This plate closes the rear of a robot's connector box and carries the one socket through which power and signals enter. Positions are in mm from the plate's centre, x across and y up, seen from inside the box.

- Box: mouth 152 x 96, centred; M4 threads at x ±84, y −44, 0 and 44. The flat face round it is 186 x 112.
- Socket, from outside: body opening 84 x 35 at (−16, −25.5), four M4 screws on 103 x 32 round the same centre.
- Circuit board, inside: 140 x 46 at (0, 21.5), carried on four press-in posts for 4.2 mm holes, on 130 x 36.
- An M5 earth screw at (60, −34.5), inside.
- The plug is pushed on and pulled off by hand. No loose nuts behind the plate.
- Dry, dusty hall, IP40.
- 300 a year.

The plate has to seal a mouth, take a hand-pulled plug and hold a board, all without nuts. A flat laser-cut piece of S235 does this at 300 a year with no tool to pay for; it is then drilled, tapped and powder coated. For the coating, the threads and the posts' holes are plugged, and a spot 12 mm across round the earth thread is masked on the inside, so that the earth terminal lies on bare steel.

It measures 182 x 108 mm, which laps the mouth by 15 mm at the sides and 6 mm above and below, and stays inside the box's flat face. Six 4.5 mm holes take the M4 cover screws.

The thickness is 6 mm because the socket's M4 screws are threaded straight into the plate: that gives 1.5 diameters of thread. The M5 earth thread also goes right through. The socket's opening ends at y −8 and the board begins at −1.5, so the two don't overlap. Four plain 4.2 mm holes take the board's posts.

The part in OpenSCAD (millimetres):

```openscad
// Connector plate. The origin lies 72.5 mm below the plate's centre, on its outer face; z points into the box.

$fn = 96;

CLEARANCE = 4.5;  // M4, ISO 273, medium

BOX_Z = [15, 130];
BOX_MID = (BOX_Z[0] + BOX_Z[1]) / 2;
PLATE = [182, 108];
PLATE_T = 6;
PLATE_HOLES = [for (y = [-84, 84], z = [-44, 0, 44]) [y, BOX_MID + z]];
SOCKET_AT = [-16, 47];
SOCKET_CUTOUT = [84, 35];
SOCKET_HOLES = corners(103, 32, SOCKET_AT);
SOCKET_THREAD = 4;
BOARD_Z = 94;
STANDOFF = 4.2;
BOARD_HOLES = corners(130, 36, [0, BOARD_Z]);
EARTH_AT = [60, 38];
EARTH_THREAD = 5;

function corners(width, height, centre = [0, 0]) =
    [for (c = [[1, 1], [-1, 1], [-1, -1], [1, -1]])
        centre + [c[0] * width / 2, c[1] * height / 2]];

module oblong(size, radius) {
    offset(r = radius)
        square([size[0] - 2 * radius, size[1] - 2 * radius], center = true);
}

module holes(points, d) {
    for (p = points)
        translate(p) circle(d = d);
}

module plate() {
    linear_extrude(height = PLATE_T)
        difference() {
            translate([0, BOX_MID]) oblong(PLATE, 5);
            translate(SOCKET_AT) oblong(SOCKET_CUTOUT, 3);
            holes(PLATE_HOLES, CLEARANCE);
            holes(SOCKET_HOLES, SOCKET_THREAD);
            holes(BOARD_HOLES, STANDOFF);
            holes([EARTH_AT], EARTH_THREAD);
        }
}

plate();
```
